For transport, two steel straps hold a heavy casting down on a machined aluminium plate. Where each strap turns over the plate's side edge it would mark the metal, so something soft must lie between. There are four such places on a table, or 80 a year.

Measure from the plate's top edge. The strap is 16 mm wide and 0.5 mm thick, pulled to 1.5 kN. It comes down to the edge at a slant and ends on the plate's vertical side, under an M8 screw 16 mm below the top. A spacer, 16 mm across and 3 mm long, sits on that screw between strap and plate, and the screw must stay tight for the whole journey.

A rubber-trimmed steel rim runs alongside, its top 67 mm down and its outer face 20 mm out from the plate. Cover it from outside against knocks, without touching it.

Foam is soft on the metal but creeps under load, so the screw must not clamp on it. The pad has a hole for the spacer, and strap, spacer and plate make a solid stack. The foam is 4 mm thick and is squeezed to the spacer's 3 mm, which holds it in place.

Foam alone would fail at the edge itself. The strap turns there with a radius of about 7 mm and presses with 1500 / (7 x 16) = 13 N/mm², while foam goes flat at about 1 N/mm² or less. The strap could then cut through to the metal, and it would slacken as the foam creeps. So the pad has a slot 30 mm wide over the edge, from 30 mm in on the top to 6 mm down the side. In it goes a solid nylon corner, 3 mm thick like the spacer, which carries the strap on the plate. Nylon yields only at about 50 N/mm².

The corner is rounded outside to 7 mm, to suit the strap's turn; with 4 mm the pressure would rise to 1500 / (4 x 16) = 23 N/mm². Inside, it has a 1 mm chamfer like the plate's edge, which leaves 2 mm of nylon there. It is a piece of its own, 30 mm wide, and the table's designer is asked to add it, four to a table.

The hole is 15.5 mm wide, so it grips the 16 mm spacer while the strap is being fitted. Between hole and slot there are 2.25 mm of foam, which the spacer stretches by only 3%.

The pad is cut from flat sheet and bent warm over a form, which suits a shape with one thickness and straight bends. It lies 95 mm in over the plate's top, turns down its side, then slants out to a skirt. The skirt passes about 8.5 mm outside the rim and ends 108 mm below the plate's top, some 40 mm lower than the rim.

At 95 mm wide, the pad reaches almost 40 mm past the strap on each side, which keeps a slack strap off the metal while it is being fitted. Once tight, the strap must lie on the nylon corner, which reaches 7 mm past it on each side.

CAD program (build123d, mm):

```python
"""Edge pad. The origin is on the plate's top edge; X points out from the plate's side, Y up and Z along the edge."""

from build123d import *

SLING_DROP = 16
PAD_W = 95
PAD_T = 4
PAD_TOP = 95
PAD_HOLE = 15.5
PAD_SLOT_W, PAD_SLOT_IN, PAD_SLOT_DROP = 30, 30, 6  # for the nylon corner that carries the strap over the edge
PAD_SKIRT = [(PAD_T / 2, -34), (28, -56), (40, -108)]
PAD_PATH = [(-PAD_TOP, PAD_T / 2), (PAD_T / 2, PAD_T / 2), *PAD_SKIRT]


def facing(at, way):
    """A place on a face, its z pointing out of it."""
    return Location(at, {"-Y": (90, 0, 0), "+Y": (-90, 0, 0), "+X": (0, 90, 0), "-X": (0, -90, 0), "-Z": (180, 0, 0)}[way])


def bent_strip(path, radius, thickness, width, start=0):
    """Sheet bent along a middle line in XY, with one inner radius; its width runs up from z = start."""
    with BuildPart(mode=Mode.PRIVATE) as strip:
        with BuildSketch(Plane.XY.offset(start)):
            with BuildLine():
                FilletPolyline(*path, radius=radius + thickness / 2)
            trace(line_width=thickness)
        extrude(amount=width, dir=(0, 0, 1))
    return strip.part


with BuildPart() as pad:
    add(bent_strip(PAD_PATH, PAD_T, PAD_T, PAD_W, -PAD_W / 2))
    with Locations(facing((0, -SLING_DROP, 0), "+X")):
        Hole(PAD_HOLE / 2, PAD_T)
    with Locations((-PAD_SLOT_IN, -PAD_SLOT_DROP, 0)):
        Box(PAD_SLOT_IN + 2 * PAD_T, PAD_SLOT_DROP + 2 * PAD_T, PAD_SLOT_W, align=(Align.MIN, Align.MIN, Align.CENTER), mode=Mode.SUBTRACT)

result = pad.part
```
